This part closes the lower end of a hydraulic cylinder and carries the eye on which the cylinder swings. All lengths are from the eye's centre, along the barrel.

- Eye: 95 mm in diameter, of 42CrMo4, with a flat 44.5 mm from its centre that is welded to this part.
- Barrel: 100 mm bore, 114.3 mm outside. Its end is at 61 mm, bevelled outside for a weld through the whole wall.
- Piston: comes to rest against this part at 66 mm.
- A hub of 95.3 mm diameter turns on the eye's axis. It begins 38.5 mm to one side of the barrel's axis and must not touch.
- Oil at 300 bar: 236 kN on the closed end, and up to 236 kN through the weld when the piston stalls at its far stop. When the 45 mm rod pulls, up to 188 kN draws the eye away from this part. If the rod is forced in, a valve on the barrel holds the oil up to 350 bar: 275 kN on the closed end.
- The seam must not drip weld into the bore, which is honed later.
- 300 a year.

The cap is a round slug of S355, which welds well to the barrel, turned all over.

Its back is stepped because of the hub. A pad in the middle reaches back to the eye's flat, and its 76 mm width ends just short of the hub. Round the pad the back lies at 49.5 mm, which leaves 1.9 mm over the hub's 47.6 mm radius. The cap is thus 21.5 mm thick behind the eye and 16.5 mm outside it. The oil presses it onto the eye over about 34 x 67 mm, at roughly 100 MPa, and at 120 MPa when the oil reaches 350 bar.

For the pull of 188 kN, weld must fill the wedges between the pad and the eye's round, on both sides of the flat and out to the pad's edge. Without the narrow first 3 mm, which may not fuse, that is about 1210 mm² at 155 MPa, under half of S355's yield. The eye's 42CrMo4 must be preheated to about 250 °C for this seam and cool slowly, or it cracks beside the weld.

A bevel 4 mm long mirrors the barrel's, and together they form a V through the wall. At 236 kN the seam sees about 122 MPa. A spigot of 99.8 mm enters the bore by 5 mm. It centres the barrel, backs the root of the weld so that nothing runs into the bore, and gives the piston its flat stop.

The part in CadQuery (millimetres):

```python
"""Barrel cap."""

import cadquery as cq

BAR_114 = 114.3
BORE = 100
BASE_FLAT = 44.5
BARREL_FROM = 61
PISTON_HOME = 66
CAP_PAD_D, CAP_BACK = 76, 49.5  # round the pad that carries its eye, the cap clears the hub that turns beside the eye
WELD_ROOT, WELD_BEVEL = 1, 4  # the cap's seam is a V through the whole wall, backed by its spigot

BARREL_CAP = [
    (0, BASE_FLAT),
    (CAP_PAD_D / 2 - 3, BASE_FLAT),
    (CAP_PAD_D / 2, CAP_BACK),
    (BAR_114 / 2 - 1, CAP_BACK),
    (BAR_114 / 2, CAP_BACK + 1),
    (BAR_114 / 2, BARREL_FROM - WELD_BEVEL),
    (BORE / 2 + 0.5 + WELD_ROOT, BARREL_FROM),
    (BORE / 2 - 0.1, BARREL_FROM),
    (BORE / 2 - 0.1, PISTON_HOME - 0.5),
    (BORE / 2 - 0.1 - 0.5, PISTON_HOME),
    (0, PISTON_HOME),
]

cap = cq.Workplane("XZ").polyline(BARREL_CAP).close().revolve(360, (0, 0, 0), (0, 1, 0))

result = cap
```
